- Lid over the encoder and lead plugs at the rear of a servo motor.
- Seat: a flat face at least 141 mm across, a square with notched corners whose sides are 92 mm long.
- A round opening of about 124 mm is ringed by a recess, 131.4 mm outside and 2 mm deep, with a 3 mm sponge ring in it.
- Four M4 threads, 10 mm deep, at x ±61, y ±36; screws 12 mm long.
- Hosed from any side (IP56), up to 90 °C.
- Removed to reach the encoder. 400 a year.

The lid only has to press a sponge ring and keep water out, so a flat plate does it: 3 mm aluminium 5052, laser cut, with no tool to pay for.

When the plate seats on metal, it squeezes the ring from 3 to 2 mm all round. A 12 mm screw then reaches 9 mm into its 10 mm thread.

The outline follows the seat but stays more than 2 mm inside its edge. It is 137 mm across with 88 mm sides. The notches' inner corners have a 12 mm radius, which keeps them 67 mm from the centre, outside the recess's 65.7 mm. A sharp notch would come in to 62 mm and uncover the seal.

The 4.5 mm screw holes lie outside the ring, so water in them doesn't reach the room.

The model, in build123d:

```python
"""Rear cover."""

from build123d import *

SQUARE, FACE_WIDTH, NOTCH_R = 145, 96, 8
COVER_INSET = 4
COVER_THICK = 3
COVER_SCREWS = [(a * 61, b * 36) for a, b in ((1, 1), (-1, 1), (-1, -1), (1, -1))]
CLEARANCE = {3: 3.4, 4: 4.5, 5: 5.5, 6: 6.6, 8: 9, 10: 11}


def motor_outline(z=0, inset=0, pad=0, corner=1.5):
    """The motor's square with its notched corners; pad would raise the +x side, and is 0 for this lid."""
    with BuildSketch(Plane.XY.offset(z)) as outline:
        Rectangle(FACE_WIDTH - 2 * inset, SQUARE - 2 * inset)
        with Locations((pad / 2, 0)):
            Rectangle(SQUARE - 2 * inset + pad, FACE_WIDTH - 2 * inset)
        corners = outline.vertices().sort_by_distance((0, 0, 0))
        fillet(corners[4:], corner)
        fillet(outline.vertices().sort_by_distance((0, 0, 0))[:4], NOTCH_R + inset)
    return outline.sketch


with BuildPart() as cover:
    extrude(motor_outline(inset=COVER_INSET, corner=3), COVER_THICK)
    with Locations(*COVER_SCREWS):
        Hole(CLEARANCE[4] / 2)

result = cover.part
```
